The seat holds the pan motor in the top of a gimbal's grip. Datum: pan axis, z 0 under the motor's base, x to the right, y to the rear.

**Motor:** base Ø28.2 with three M2 threads on a 23 mm circle, the first at +x, and a keyway at -x, 3.3 mm wide and cut in to radius 12.9. Rotor Ø30. A Ø11.2 bearing flange and the shaft project below. Leads leave at radius 10.3, 60° from x, through a slot in the base, 8.4 × 4.6 mm at its top. A Ø28.2 circuit board fits underneath on the same screws.

**Grip:** two shells close round the seat. Their Ø34.1 opening runs from z 3.2 to 5.2, with Ø38.3 of room just below. Level ribs, bored to the same Ø34.1, reach up to about z 1.1: all round the rear half, and in front beyond x ±13 and forward of y -3.3. An upright rib 2.6 mm wide stands at the rear from radius 17.6. Two screw bosses face forward at y 0, x ±16.8, z -4.6.

**Turning cap above:** its lug, 18.5° wide, reaches down to z 6.9 from radius 15.4 outward. At mid-travel it stands at 30° from x. Stop it after 323°.

Loads: 0.5 N m bending, 0.055 N m torque. 100,000 a year.

The seat passes half a newton metre from motor to shells, so I give it a flange for the shells to trap: Ø38, 1.7 mm thick, 0.2 mm below their ceiling. At that diameter the moment is a push of about 13 N. Two ears, 3 mm thick, are screwed to the bosses, so the head stays put while the grip is still open. They also take the torque, at 1.6 N each. The upright rear rib enters a 3.2 mm keyway in the flange with 0.3 mm a side, and backs them up.

Above the flange a ring of Ø34 fills the opening. Its Ø31 bore leaves the rotor 0.5 mm a side. The floor is 2 mm thick, with pads that centre the motor base, a key, and holes for shaft, screws and leads.

A lug 18.5° wide stands on the rim at 210°, opposite the cap's lug at mid-travel: 360 - 2 × 18.5 = 323°.

Glass-filled nylon keeps the thin ring stiff. The mould parts at the flange, and two slides form the ears.

The model, in FreeCAD:

```python
"""Pan seat. The brief's z 0, under the motor's base, is at z 166.8 here."""

import math

import FreeCAD as App
import Part
from FreeCAD import Vector

WALL = 2
SEAM = 0.1
PLAY = 0.2
M2_CLEAR = 2.2
PAN_ANGLE = 30
PAN_RANGE = 320
STOP_SPARE = 3  # degrees, both directions together, by which the cap can turn beyond the controller's range, up to the lugs that guard the wires
BASE_D = 28.2
BASE_T = 1.6
BASE_SCREW_R = 11.5
LEAD_R = 10.3
LEAD_ANGLE = 60
LEAD_SLOT = (5.8, 2)
LEAD_COLLAR = 1
KEY_W = 3
KEY_DEPTH = 1.2
ROTOR_D = 30
BELL_TOP = 13.2
FLOOR_T = 2
FLOOR_HOLE_D = 12.4
GRIP_TOP = 172
SEAT_D, SEAT_TOP, SEAT_FLANGE_D, SEAT_FLANGE_T, SEAT_LUG_H = 34, 173.3, 38, 1.7, 2.4
SEAT_SCREWS, SEAT_EAR_W, SEAT_EAR_T = ((-16.8, 162.2), (16.8, 162.2)), 4.4, 3
CAP_FLOOR = 180


def sin(a):
    return math.sin(math.radians(a))


def cos(a):
    return math.cos(math.radians(a))


def polar(r, a, z=0):
    return Vector(r * cos(a), r * sin(a), z)


def thirds(r, z=0):
    return [polar(r, a, z) for a in (0, 120, 240)]


PAN_MOTOR_Z = CAP_FLOOR - BELL_TOP


def disc(d, z0, z1, at=Vector(0, 0, 0)):
    return Part.makeCylinder(d / 2, z1 - z0, Vector(at.x, at.y, z0))


def span(x0, x1, y0, y1, z0, z1):
    return Part.makeBox(x1 - x0, y1 - y0, z1 - z0, Vector(x0, y0, z0))


def outline(*points):
    """A face from a side view (x, z)."""
    corners = [Vector(x, 0, z) for x, z in points]
    return Part.Face(Part.makePolygon(corners + corners[:1]))


def sector(r0, r1, angle, width, z0, z1):
    base, up = Vector(0, 0, z0), Vector(0, 0, 1)
    wedge = Part.makeCylinder(r1, z1 - z0, base, up, width)
    wedge.rotate(Vector(0, 0, 0), up, angle - width / 2)
    return wedge.cut(Part.makeCylinder(r0, z1 - z0, base))


def lead_slot(z0, z1, margin=0):
    length, width = (size + 2 * margin for size in LEAD_SLOT)
    r, h = width / 2, (length - width) / 2
    a, b, c, d = Vector(-h, -r, 0), Vector(h, -r, 0), Vector(h, r, 0), Vector(-h, r, 0)
    wire = Part.Wire([
        Part.LineSegment(a, b).toShape(),
        Part.Arc(b, Vector(h + r, 0, 0), c).toShape(),
        Part.LineSegment(c, d).toShape(),
        Part.Arc(d, Vector(-h - r, 0, 0), a).toShape(),
    ])
    slot = Part.Face(wire).extrude(Vector(0, 0, z1 - z0))
    slot.Placement = App.Placement(polar(LEAD_R, LEAD_ANGLE, z0), App.Rotation(Vector(0, 0, 1), LEAD_ANGLE + 90))
    return slot


def motor_floor(body, z, wall_r):
    """Pilot pads, key and holes for a motor's base in a housing's floor, whose top is at z, and a collar that keeps the leads off the metal."""
    pads = [lead_slot(z, z + BASE_T + PLAY, LEAD_COLLAR)]
    for a in (0, 120, 240):
        pads.append(sector(BASE_D / 2 + 0.06, wall_r + 0.4, a, 16, z, z + BASE_T))
    pads.append(span(-wall_r - 0.4, KEY_DEPTH - SEAM - BASE_D / 2, SEAM - KEY_W / 2, KEY_W / 2 - SEAM, z, z + BASE_T - PLAY))
    body = body.multiFuse(pads).removeSplitter()
    bottom, top = z - FLOOR_T, z + BASE_T + PLAY
    holes = [disc(FLOOR_HOLE_D, bottom, top)]
    holes += [disc(M2_CLEAR, bottom, top, at) for at in thirds(BASE_SCREW_R)]
    holes.append(lead_slot(bottom, top))
    for hole in holes:
        body = body.cut(hole)
    return body


low, flange, bore = PAN_MOTOR_Z - FLOOR_T, GRIP_TOP - WALL - PLAY, ROTOR_D / 2 + 0.5

seat = outline(
    (0, low), (SEAT_D / 2 - 0.06, low), (SEAT_D / 2, flange - SEAT_FLANGE_T), (SEAT_FLANGE_D / 2, flange - SEAT_FLANGE_T),
    (SEAT_FLANGE_D / 2 - 0.05, flange), (SEAT_D / 2, flange), (SEAT_D / 2 - 0.06, SEAT_TOP), (bore + 0.1, SEAT_TOP),
    (bore, PAN_MOTOR_Z), (0, PAN_MOTOR_Z),
).revolve(Vector(0, 0, 0), Vector(0, 0, 1), 360)
rim = [e for e in seat.Edges if isinstance(e.Curve, Part.Circle) and abs(e.CenterOfMass.z - low) < 1e-4]
seat = seat.makeFillet(0.5, rim)

seat = seat.cut(span(-KEY_W / 2 - SEAM, KEY_W / 2 + SEAM, SEAT_D / 2 + 0.4, SEAT_D, low, SEAT_TOP))
lug = sector(bore + 0.15, SEAT_D / 2 - 0.1, PAN_ANGLE + 180, (360 - PAN_RANGE - STOP_SPARE) / 2, SEAT_TOP, SEAT_TOP + SEAT_LUG_H)
seat = seat.fuse(lug).removeSplitter()

for x, z in SEAT_SCREWS:  # ears that are screwed to the rear shell
    half = SEAT_EAR_W / 2
    ear = outline(
        (x - half, flange - SEAT_FLANGE_T), (x - half + 0.1, z - half), (x + half - 0.1, z - half), (x + half, flange - SEAT_FLANGE_T),
    ).extrude(Vector(0, -SEAT_EAR_T, 0))
    corners = [e for e in ear.Edges if abs(e.CenterOfMass.z - (z - half)) < 1e-4 and abs(e.Length - SEAT_EAR_T) < 1e-4]
    ear = ear.makeFillet(1.5, corners)
    ear = ear.cut(disc(2 * bore + 1, PAN_MOTOR_Z - FLOOR_T / 2, SEAT_TOP))
    ear = ear.common(disc(SEAT_FLANGE_D, z - half, SEAT_TOP))
    seat = seat.fuse(ear).removeSplitter()
for x, z in SEAT_SCREWS:
    seat = seat.cut(Part.makeCylinder(M2_CLEAR / 2, SEAT_EAR_T, Vector(x, 0, z), Vector(0, -1, 0)))

seat = motor_floor(seat, PAN_MOTOR_Z, bore)

result = seat.removeSplitter()
Part.show(result)
```
